A road wheel of our rubber-tracked robot is a pair of discs, one on each side of a sprung arm. Design the disc. It fits either side, 20 to a robot, 2,000 a year.

Datum: the wheel's centre, distances outward along the axle.
- Axle: 8 mm, ending at 27.8. A 22 mm washer clamps the disc from outside at 28.
- Bearing: its inner ring, 12.5 mm across, ends at 12 and must take the clamping. The outer ring stands still, and so does a circlip whose eyes reach in to a radius of 7.3 mm, at 12 to 13.
- The arm's boss ends at 14.5, nearby screw heads at 13.7 and, on the hull's side, pin heads at 14.
- Track: its inner face runs 30 mm below the axle. Guide lugs begin at 30.

The worst load is 300 N a disc, at up to 2 m/s, in grit and water.

The track's height fixes the diameter at 60 mm. What remains is the width between the still parts inside and the lugs outside.

The rim runs from 16 to 28: 1.5 mm clear of the arm's boss, 2 clear of the pin heads, 2.3 clear of the screw heads and 2 short of the lugs. Its edges have 1 mm chamfers, so a lug that wanders slides off and doesn't catch.

A hub 12 mm across reaches in to the bearing. It touches only the inner ring and passes the circlip's eyes by 1.3 mm.

Acetal doesn't rust or take up much water, and it runs quietly on rubber. Pressure in the bore is only 300 / (8 × 15.5) = 2.4 MPa, so no metal bush is needed.

Two thousand a year in one plain round shape suits a lathe and rod stock. Rim and reamed 8.02 mm bore are cut in one chucking, which keeps them concentric.

CAD program (CadQuery, mm):

```python
"""Wheel disc."""

import cadquery as cq

WHEEL_R = 30
DISC_HUB = 12
DISC_FACE = 28

WHEEL_DISC = [
    (4.3, DISC_HUB),
    (5.7, DISC_HUB),
    (6, DISC_HUB + 0.3),
    (6, 16),
    (WHEEL_R - 1, 16),
    (WHEEL_R, 17),
    (WHEEL_R, DISC_FACE - 1),
    (WHEEL_R - 1, DISC_FACE),
    (4.01, DISC_FACE),
    (4.01, DISC_HUB + 0.3),
]

result = cq.Workplane("XZ").polyline(WHEEL_DISC).close().revolve(360, (0, 0, 0), (0, 1, 0))
```
